Two screws hold the cover of an all-insulated outdoor switch box and squeeze its gasket. They can be touched from outside while the inside is live, so they must not conduct, and opening must need a tool.

Take the seat in the cover's well as zero. The well above it is 13.9 mm wide and 6 mm deep. Below, a hole of 10.5 mm, widening to 10.8, runs 16.6 mm down. A soft gasket eye with a 10 mm bore follows, then, at 19 mm, the top of a plastic post with an M10 x 1.5 thread, 24 mm deep. The screw will be undone a few times a year with a flat screwdriver, often wet. We need 200,000 a year.

A screw that must insulate, stay dry of rust and thread into plastic is best moulded: glass-filled nylon, with an unscrewing sleeve for the thread.

It is 40 mm long under the head. The first 16 mm are plain; the thread then runs to the tip, with 21 mm of it in the post. Two diameters of engagement spread the pull over soft threads.

The 13.4 mm head clears the well by about 0.2 mm all round. It is 6.8 mm high, so it ends just above the cover's face. A slot 1.8 mm wide takes the screwdriver. It ends 3.7 mm below the head's top but starts in the floor of a dish 1.5 mm deep, so the blade bears on 2.2 mm of it.

A solid 10 mm shank would sink and cool slowly. A 5.2 mm core pin hollows it from the tip, leaving about 1.5 mm of wall under the thread, and stops 1.7 mm below the slot, so the head stays closed. The tip has a 0.9 mm chamfer to find the thread.

The model, in build123d:

```python
"""Cover screw."""

from math import radians, tan
from build123d import *

DRAFT = 0.5
EDGE_R = 0.5
CUT = Mode.SUBTRACT
SCREW_D = 10
SCREW_L = 40
SCREW_PLAIN = 16
SCREW_HEAD_D = 13.4
SCREW_HEAD_H = 6.8
SCREW_DISH_D = 8.8
MIDDLE = [(0, 0)]


def lean(height, draft=DRAFT):
    """How far a drafted face leans over its height."""
    return abs(height) * tan(radians(draft))


def drafted(outline, z0, z1, draft=DRAFT, mode=Mode.ADD):
    """Extrudes an outline from z0, where it is widest, to z1."""
    extrude(outline.moved(Pos(Z=z0)), z1 - z0, taper=draft, mode=mode)


def block(length, width, z0, z1, at=MIDDLE, r=0, draft=DRAFT, mode=Mode.ADD):
    """Drafted rectangular pads or pockets."""
    with BuildSketch() as plan, Locations(at):
        RectangleRounded(length, width, r) if r else Rectangle(length, width)
    drafted(plan.sketch, z0, z1, draft, mode)


def boss(d, z0, z1, at=MIDDLE, draft=DRAFT, mode=Mode.ADD):
    """Drafted round bosses or holes."""
    with BuildSketch() as plan, Locations(at):
        Circle(d / 2)
    drafted(plan.sketch, z0, z1, draft, mode)


with BuildPart() as screw:
    boss(SCREW_HEAD_D, 0, SCREW_HEAD_H)
    fillet(screw.edges().group_by(Axis.Z)[-1], EDGE_R)
    boss(SCREW_D + 2 * lean(SCREW_PLAIN), 0, -SCREW_PLAIN)
    boss(SCREW_D, -SCREW_PLAIN, -SCREW_L, draft=0)
    chamfer(screw.edges().group_by(Axis.Z)[0], 0.9)
    boss(SCREW_DISH_D, SCREW_HEAD_H, SCREW_HEAD_H - 1.5, draft=10, mode=CUT)
    boss(1.2, SCREW_HEAD_H - 1.5, SCREW_HEAD_H, PolarLocations(SCREW_DISH_D / 2 + 0.1, 6, 30).locations, draft=5)
    block(7.6, 1.8, SCREW_HEAD_H, SCREW_HEAD_H - 3.7, mode=CUT)
    boss(5.2, -SCREW_L, 1.4, mode=CUT)

result = screw.part
```
